Guests see this cover on the right side of a robot's upper arm; behind it run two belts and 200 V motors, so it must not feed a flame. The casting's rim is flat, 59.5 mm from the arm's centre plane. It follows a 55 mm radius round the shoulder axis and a 43 mm radius round the elbow axis, 210 mm above. Between them its front edge bows out on a 1,900 mm radius. Its rear edge is hollow, on a 1,500 mm radius centred 1,536 mm behind and 160 mm above the shoulder axis, and runs into both ends through hollow 30 mm radii. Four M4 threads lie in the rim's plane at x 43 and -30, z 42, and at x 35 and -26, z 176, from the shoulder axis with x forward. Pulleys and shafts stand out to 66.3 mm from the centre plane. It is taken off for every belt check, and 1,000 are made a year.

A cover that comes off often should be light and held by few screws, so this is one ABS V0 moulding on four M4 screws. The wall is about 2 mm. It is parted at the rim, and the sides lean inward from there, so it leaves the mould straight.

The outer face tilts by 3.7° and stands about 29 mm off the rim at the bottom and 9 mm at the top. That still clears the upper pulley. Its edge is rounded to 4 mm.

The screw heads sit in wells 9.5 mm wide, 78 mm from the centre plane at the bottom and 69 mm at the top. From each well a hollow post runs down to the casting's rim, so that tightening the screw presses on metal and does not bend the face.

The part in CadQuery (millimetres):

```python
"""Right arm cover."""

import math
import cadquery as cq

UPPER_ARM = 210
COVER_WALL, WELL_D = 2, 9.5  # mouldings and their screw wells
CLEAR = {2.5: 2.9, 3: 3.4, 4: 4.5, 5: 5.5, 6: 6.6}


def rod(at, d, y0, y1, d1):
    """A cone from d to d1, along y from a place."""
    x, y, z = at
    return cq.Solid.makeCone(d / 2, d1 / 2, y1 - y0, cq.Vector(x, y + y0, z), cq.Vector(0, 1, 0))


def outline(chain, inset=0.0, y=0.0):
    """Tangent arcs, anticlockwise in x and z: circles (x, z, radius) in turn with the radii that blend them; hollow ones are negative."""
    circles = []
    for k, item in enumerate(chain):
        if isinstance(item, tuple):
            circles.append((cq.Vector(*item[:2]), item[2]))
            continue
        (xa, za, ra), (xb, zb, rb) = chain[k - 1], chain[(k + 1) % len(chain)]
        span, a, b = cq.Vector(xb - xa, zb - za), item - ra, item - rb
        way, along = span.normalized(), (a * a - b * b + span.Length ** 2) / (2 * span.Length)
        aside = math.copysign(math.sqrt(a * a - along * along), a * b * item)
        circles.append((cq.Vector(xa, za) + way * along + cq.Vector(-way.y, way.x) * aside, item))
    touch = [c + (d - c) * (r / (r - s)) for (c, r), (d, s) in zip(circles, circles[1:] + circles[:1])]
    arcs = []
    for k, (c, r) in enumerate(circles):
        a, b = (math.atan2((p - c).y, (p - c).x) for p in (touch[k - 1], touch[k]))
        turn = (b - a) % math.tau if r > 0 else -((a - b) % math.tau)
        points = [
            cq.Vector(c.x + abs(r - inset) * math.cos(t), y, c.y + abs(r - inset) * math.sin(t))
            for t in (a, a + turn / 2, a + turn)
        ]
        arcs.append(cq.Edge.makeThreePointArc(*points))
    return cq.Wire.assembleEdges(arcs)


CHEEK_RIM = 59.5
ARM = [(0, 0, 55), 1900, (0, UPPER_ARM, 43), -30, (-1536, 160, -1500), -30]
ARM_FACE = [(0, 0, 47), 1900, (0, UPPER_ARM, 38), -35, (-1536, 160, -1505), -35]
ARM_FACE_Y, ARM_LEAN, ARM_EDGE_R = 85, 3.7, 4
ARM_SCREWS = [(43, 42, 78), (-30, 42, 78), (35, 176, 69), (-26, 176, 69)]  # x, z, and y of the head's seat


def arm_shell(wall):
    face = (
        outline(ARM_FACE, wall)
        .rotate(cq.Vector(0, 0, 0), cq.Vector(1, 0, 0), ARM_LEAN)
        .translate(cq.Vector(0, ARM_FACE_Y - wall, 0))
    )
    body = cq.Solid.makeLoft([outline(ARM, 1.1 * wall, CHEEK_RIM), face], True)
    return cq.Workplane(obj=body).faces("%PLANE").faces(">Y").edges().fillet(ARM_EDGE_R - wall)


seats = [(x, y, z) for x, z, y in ARM_SCREWS]

outside = arm_shell(0)
for at in seats:
    outside = outside.cut(rod(at, WELL_D, 0, 20, WELL_D + 1))

inside = arm_shell(COVER_WALL)
for at in seats:
    inside = inside.cut(rod(at, WELL_D + 3.5, -COVER_WALL, 12, WELL_D + 4))
    inside = inside.cut(rod(at, 7.6, -20, 0, 8.2))

piece = outside.cut(inside)
for at in seats:
    piece = piece.cut(rod(at, CLEAR[4] + 0.6, -25, 0, CLEAR[4]))

result = piece.mirror("XZ")
```
